In a hand pump, this part joins the handle's socket to the plunger and to a rocking link. The datum is the link's upper pin, with the handle level and pointing forwards.

- Link: fork, 23 mm wide inside, on an 8 mm pin. Its back web is 3 mm thick; the outer face lies 17 mm behind the pin, and the web ends 20 mm below it. The link rocks on a lower pin, 66 mm below the upper one: it is upright with the handle level, and leans 7 degrees forwards at the top of the stroke.
- Plunger: 8 mm pin, 32 mm forward. Its head is 15 mm across and ends 10 mm above the pin.
- Socket: round tube, 28 mm across, 75 long, lying above both pins and parallel to their line.
- Motion: from 7 degrees below level to 42 above, where this part must stop against the link's web.
- Plunger force: 4.4 kN upwards.
- Outdoor-grade finish not needed; oil splashes. 3,000 a year.

Both pins want support on two sides, and the socket wants a flat back to sit on. A U folded from 3 mm S235 plate gives all three. It is 16 mm wide inside for the 15 mm plunger head and 22 outside for the 23 mm link. Each pin hole is 8.2 mm; the plunger's bears at 4.4 kN / (2 x 3 x 8 mm) = 92 MPa.

The web's inner face is 13 mm above the pins. Tilted 42 degrees, the plunger head's corner rises to about 11, so it stays clear.

Behind the link's pin the U runs on as a tail, 30 mm long. As the handle rises the tail drops, and it meets the end of the link's web at the top of the stroke.

The blank is laser cut and pressed. Both pairs of holes are drilled afterwards in one setting, so they line up through the two flanks. The socket is welded to the web, then the pair is painted.

The part in FreeCAD (millimetres):

```python
"""Saddle, drawn upside down: the web's outer face, uppermost in use, is on z = 0, and the link's pin is at x = 0, z = 16."""

import FreeCAD as App
import Part
from FreeCAD import Vector

ARM = 32
SMALL_HOLE = 8.2
SADDLE = (16, 3, 3)
SADDLE_PIN = 16
SMALL_RIM = 9
SADDLE_TAIL = (30, 15)

inside, t, r = SADDLE
SADDLE_WIDTH = inside + 2 * t
low, (tail, tip) = SADDLE_PIN + SMALL_RIM, SADDLE_TAIL
length, height = 4 * tail, 2 * low


def saddle_flank():
    outline = [(-tail, 0), (ARM + SMALL_RIM, 0), (ARM + SMALL_RIM, low), (-4, low), (-tail, tip)]
    points = [Vector(x, -SADDLE_WIDTH, z) for x, z in outline]
    flank = Part.Face(Part.makePolygon(points + points[:1])).extrude(Vector(0, 2 * SADDLE_WIDTH, 0))
    for x, z, radius in [(ARM + SMALL_RIM, low, SMALL_RIM), (-4, low, SMALL_RIM), (-tail, tip, 2)]:
        corner = Vector(x, 0, z)
        edge = min(flank.Edges, key=lambda e: e.CenterOfMass.distanceToPoint(corner))
        flank = flank.makeFillet(radius, [edge])
    return flank


def rounded_bar(width, bottom, radius):
    """Bar along x, with its two long lower edges rounded."""
    bar = Part.makeBox(length, width, height, Vector(-length / 2, -width / 2, bottom))
    edges = [
        e for e in bar.Edges
        if abs(e.CenterOfMass.x) < 1e-6 and abs(e.CenterOfMass.z - bottom) < 1e-6
    ]
    return bar.makeFillet(radius, edges)


channel = rounded_bar(SADDLE_WIDTH, 0, r + t)
groove = rounded_bar(inside, t, r)
holes = [
    Part.makeCylinder(SMALL_HOLE / 2, 2 * SADDLE_WIDTH, Vector(x, -SADDLE_WIDTH, SADDLE_PIN), Vector(0, 1, 0))
    for x in (0, ARM)
]

result = channel.cut(groove).common(saddle_flank())
for hole in holes:
    result = result.cut(hole)
result = result.removeSplitter()
Part.show(result)
```
